One motor has to drive two belts, one at each side of a gantry machine. This shaft joins them.

All positions are along x, from the machine's middle:
- Two posts with faces at 230 and 260 mm, left and right. Each has a 6 mm bore ball bearing, 5 mm wide, inside either face.
- Outside each post sits a pulley with a 6 mm bore and 18.3 mm diameter. It reaches to 282.5 mm, its belt runs at 268 and its M4 set screw is at 278.
- On the left a coupling with a 6 mm bore takes the shaft from -284 to -294.5. Its set screw is at -288.
- The fitter pushes the shaft through all four bearings by hand, from one end.

Motor torque peaks at 1.8 N m. Each belt is tensioned to 60 N in both runs. Top speed is 500 rpm. With 15 N in each belt, the far pulley may lag by 0.1 mm at most. Build rate: 300 machines a year, one shaft each.

The bearings and pulleys fix the diameter at 6 mm, and threading it through from one end rules out any shoulder. So it is a plain bar: stainless 303, ends turned, ground centreless, 576.5 mm long. It runs from -294 mm, just short of the coupling's step, to the right pulley's outer end at 282.5 mm. Chamfers of 0.4 mm help it into the bearings.

Three flats, 6 mm long and 0.5 mm deep, lie under the set screws at -288, -278 and +278. They stop the screws from slipping, and from raising burrs that would keep the shaft from being drawn out.

Checks:
- **Bending:** 120 N of belt pull, 10.5 mm from the nearest bearing's middle, gives 1,260 N mm and 59 MPa.
- **Torsion:** 1.8 N m gives 42 MPa. Combined that is 94 MPa, well below the steel's yield.
- **Twist:** 15 N x 9.55 mm over the 556 mm between pulley screws turns the shaft 0.008 rad, or 0.08 mm at the belt.
- **Whirl:** the 460 mm span resonates near 55 Hz, and the shaft turns at 8 Hz.

CAD program (FreeCAD, mm):

```python
"""Cross shaft."""

import FreeCAD as App
import Part
from FreeCAD import Vector

SIDES = (-1, 1)
RIGHT = Vector(1, 0, 0)
LEAD_IN = 0.4
SHAFT_D = 6
PULLEY_L = 22.5
PULLEY_SCREW = 18
FLAT, FLAT_L = 0.5, 6  # the flats under set screws
POST_W = 30
ROD_X = 245
POST_OUT = ROD_X + POST_W / 2
COUPLING_X = -306
COUPLING_SCREWS = (4, 18)
CROSS_SHAFT_X = (-294, POST_OUT + PULLEY_L)
CROSS_SHAFT_FLATS = [COUPLING_X + COUPLING_SCREWS[1], *[s * (POST_OUT + PULLEY_SCREW) for s in SIDES]]


def slab(xs, ys, zs):
    size = [abs(b - a) for a, b in (xs, ys, zs)]
    return Part.makeBox(*size, Vector(min(xs), min(ys), min(zs)))


def about(size, middle=0):
    return middle - size / 2, middle + size / 2


# half section with the lead-in chamfers, turned about the shaft's axis
x0, x1 = CROSS_SHAFT_X
r = SHAFT_D / 2
profile = Part.makePolygon([
    Vector(x0, 0, 0),
    Vector(x1, 0, 0),
    Vector(x1, r - LEAD_IN, 0),
    Vector(x1 - LEAD_IN, r, 0),
    Vector(x0 + LEAD_IN, r, 0),
    Vector(x0, r - LEAD_IN, 0),
    Vector(x0, 0, 0),
])
shaft = Part.Face(profile).revolve(Vector(0, 0, 0), RIGHT, 360)

for x in CROSS_SHAFT_FLATS:
    shaft = shaft.cut(slab(about(FLAT_L, x), about(SHAFT_D), (SHAFT_D / 2 - FLAT, SHAFT_D)))

result = shaft
Part.show(result)
```
